- Dark window over a receiver's display; hides what is unlit and passes infrared to the remote sensor.
- Datum: window centre, x right, y up.
- Seat: a recess 2 mm deep in the front panel, sides at x ±128.5, top at y 28.5; held by adhesive tape. A row of keys runs below, cap tops at y −29.2.
- Behind it: display opening 143 x 30 mm at (−20, 5); sensor at (−112, −5.5); lamps at x 66.5, y 13.5, 2.5 and −8.5.
- Passing through it: a key pad 36 x 22 mm at (101.5, 7) and a round key, 5.5 mm across, at (116.5, −16.5). Their tops are 3 mm above the recess floor.
- Touched and wiped daily; 60,000 a year.

The window must let the lit display show through yet hide what is unlit, so it is moulded in smoked acrylic, one tint all over, in a polished tool.

At 255 x 56 mm it leaves 1 mm at each side of the recess and 0.5 mm at the top. A thickness of 3 mm brings its face level with the keys that pass through it, and 1 mm proud of the panel. The exposed front edge gets a 1.2 mm chamfer.

The pad's opening is 38.4 x 24.4 mm at the front, a 1.2 mm gap all round, and narrows toward the back. The round key is level with the surface and smaller than a fingertip. Its 6.6 mm hole is therefore countersunk to 12 mm, so that the finger can follow the key down.

CAD program (FreeCAD, mm):

```python
"""Window, about its centre; z = 0 is the panel's face.

WINDOW and CURSOR are measured from the receiver's middle and the surface it stands on, MODE_KEY from the key pad's centre.
"""

import math

import FreeCAD as App
import Part
from FreeCAD import Vector

DRAFT = 1
RECESS = 2
WINDOW, WINDOW_SIZE, WINDOW_T = (-7, 102.5), (255, 56), 3
CURSOR, CURSOR_SIZE, MODE_KEY = (94.5, 109.5), (36, 22), (15, -23.5)


def rounded(width, height, radius, z):
    x, y = width / 2 - radius, height / 2 - radius
    arcs = [
        Part.makeCircle(radius, Vector(cx, cy, z), Vector(0, 0, 1), 90 * i, 90 * i + 90)
        for i, (cx, cy) in enumerate(((x, y), (-x, y), (-x, -y), (x, -y)))
    ]
    edges = []
    for arc, following in zip(arcs, arcs[1:] + arcs[:1]):
        edges += [arc, Part.makeLine(arc.Vertexes[-1].Point, following.Vertexes[0].Point)]
    return Part.Wire(edges)


def tapered(width, height, radius, z, depth, taper):
    inset = abs(depth) * math.tan(math.radians(taper))
    start = rounded(width, height, radius, z)
    end = rounded(width - 2 * inset, height - 2 * inset, radius - inset, z + depth)
    return Part.makeLoft([start, end], True, True)


window = tapered(*WINDOW_SIZE, 2, -RECESS, WINDOW_T, DRAFT)
top = max(window.Faces, key=lambda face: face.CenterOfMass.z)
window = window.makeChamfer(1.2, top.Edges)

pad = Vector(CURSOR[0] - WINDOW[0], CURSOR[1] - WINDOW[1], WINDOW_T - RECESS)
key_x, key_y = pad.x + MODE_KEY[0], pad.y + MODE_KEY[1]
for radius, depth in ((3.4, WINDOW_T), (6, 1.2)):
    cone = Part.makeCone(3.3, radius, depth, Vector(key_x, key_y, pad.z - depth))
    window = window.cut(cone)

pocket = tapered(CURSOR_SIZE[0] + 2.4, CURSOR_SIZE[1] + 2.4, 1.5, 0, -WINDOW_T, 10)
pocket.translate(pad)

result = window.cut(pocket)
Part.show(result)
```
